This is the face of a patient's hand control, closed behind by a second half. Sizes run from the middle of its lower end, in the parting plane. A circuit board lies with its top at 2.6 mm height and is 60 mm wide in the grip, 78 mm in the head, and ends at y = 189. Four 2.9 × 9.5 mm tapping screws come through it from behind at (±24, 30) and (±33, 182), their heads seated at −1 mm. A display at y = 154 has a body of 62 × 38 mm that ends at 8.9 mm, and on it a screen of 56.6 × 32.6 mm that shows and ends at 10.6 mm. Nine oval rubber keys end at 11 mm: four of 11.5 × 8 at x = ±7.5 and ±22.5, y = 127; the others 20 × 11, at (0, 112) and at x = ±12.5, y = 86 and 66. They travel 0.45 mm under a glued 0.1 mm film. The grip drops into a holder 71 mm wide inside. Need: 2,500 a year.

A shell with a window, key holes and screw bosses is a moulding, and ABS gives a tough, wipeable case. The board sets the outline: 88 mm wide at the head, 69 mm at the grip and 196 mm long, with 2.4 mm side walls. The grip has 1 mm of play each side in its holder.

The face is 12 mm high, with a 1 mm recess for the film. Its floor lies at 11 mm, level with the keys, so the film lies flat and its edge is protected. The key holes have 0.3 mm of play all round.

Glued right up to a key, the film would hardly give. So a hollow 18 mm wide and 0.6 mm deep surrounds each row, where the film isn't stuck and can follow the 0.45 mm of travel.

Four 6 mm bosses reach down to the board and clamp it. Their blind pilot holes end at 9.4 mm. The screws reach 8.5 mm, so none shows in the face.

The model, in build123d:

```python
"""Pendant front."""

import math
from build123d import *

BOARD_T = 1.6
PENDANT_L = 196
HEAD_W = 88
GRIP_W = 69
SHOULDER = (100, 122)
FRONT_H = 12
CASE_WALL = 2.4
WINDOW, WINDOW_Y = (57, 33), 154
END_PANEL_W, END_PANEL_Z, END_PANEL_DEPTH = 60, (-10, 4), 1
KEYS = [*[(x, 127, 11.5, 8) for x in (-22.5, -7.5, 7.5, 22.5)], (0, 112, 20, 11),
        *[(x, y, 20, 11) for y in (86, 66) for x in (-12.5, 12.5)]]  # four soft keys, menu, plus, start, minus, stop
CASE_SCREWS = [(s * x, y) for x, y in ((24, 30), (33, 182)) for s in (-1, 1)]
PANEL_Z = 11
PENDANT_BOARD_Z = 1
RELIEFS, RELIEF_W, RELIEF_DEPTH = [(127, 62), (112, 26), (86, 49), (66, 49)], 18, 0.6  # y and length of a hollow under the foil round each row of keys
CUT = Mode.SUBTRACT


def rod(d, start, end, d_end=None):
    """A cylinder, or a cone, between two points."""
    way = Vector(end) - Vector(start)
    plane = Plane(Vector(start), z_dir=way)
    return Solid.make_cone(d / 2, d_end / 2, way.length, plane) if d_end else Solid.make_cylinder(d / 2, way.length, plane)


def outline(points, plane=Plane.XY):
    """A sketch through corners (u, v), rounded where a corner is (u, v, radius)."""
    with BuildSketch() as sketch:
        Polygon(*[p[:2] for p in points], align=None)
        for u, v, radius in (p for p in points if len(p) > 2):
            fillet(sketch.vertices().sort_by_distance((u, v, 0))[0], radius)
    face = sketch.face()
    return plane * (face if face.normal_at().Z > 0 else -face)


def both_sides(half):
    """The corners of a symmetric outline from those of its right half."""
    return [*half, *[(-p[0], *p[1:]) for p in half[::-1] if p[0]]]


def pendant_corners(inset):
    shift = inset * 0.2
    return both_sides([(GRIP_W / 2 - inset, inset, 10 - inset), (GRIP_W / 2 - inset, SHOULDER[0] + shift, 30 + inset), (HEAD_W / 2 - inset, SHOULDER[1] + shift, 14 - inset),
                       (HEAD_W / 2 - inset, PENDANT_L - inset, 11 - inset)])


def pendant_plan(inset, z=0):
    return outline(pendant_corners(inset), Plane.XY.offset(z))


def case_body(inset, high, edge):
    body = extrude(pendant_plan(inset), abs(high), dir=(0, 0, math.copysign(1, high)), taper=2, mode=Mode.PRIVATE)
    return body.fillet(edge, body.edges().group_by(Axis.Z)[-(high > 0)])


def end_panel(high):
    """The head's sunk panel, from the case's parting line to that height."""
    plan = outline(both_sides([(END_PANEL_W / 2, PENDANT_L - END_PANEL_DEPTH), (END_PANEL_W / 2, PENDANT_L + 5)]))
    return extrude(plan, abs(high), dir=(0, 0, math.copysign(1, high)), taper=1, mode=Mode.PRIVATE)


def key_sketch(play, z):
    with BuildSketch(Plane.XY.offset(z)) as keys:
        for x, y, wide, high in KEYS:
            with Locations((x, y)):
                Ellipse(wide / 2 + play, high / 2 + play)
    return keys.sketch


PANEL_BACK, PANEL_INSET = PANEL_Z - 2, 6

with BuildPart() as front:
    add(case_body(0, FRONT_H, 2.5))
    add([case_body(CASE_WALL, PANEL_BACK, 1), end_panel(END_PANEL_Z[1])], mode=CUT)
    extrude(pendant_plan(PANEL_INSET, PANEL_Z), 2, taper=-10, mode=CUT)
    for at in CASE_SCREWS:
        add(rod(6, (*at, PENDANT_BOARD_Z + BOARD_T), (*at, PANEL_BACK + 1), 6.3))
        add(rod(2.4, (*at, PENDANT_BOARD_Z), (*at, PANEL_BACK + 0.4), 2.2), mode=CUT)
    with BuildSketch(Plane.XY.offset(PANEL_Z - RELIEF_DEPTH)):
        for y, long in RELIEFS:
            with Locations((0, y)):
                SlotOverall(long, RELIEF_W)
    extrude(amount=RELIEF_DEPTH, mode=CUT)
    extrude(key_sketch(0.3, PANEL_BACK - 1), 4, mode=CUT)
    with Locations((0, WINDOW_Y, PANEL_Z)):
        Box(*WINDOW, 6, mode=CUT)

result = front.part
```
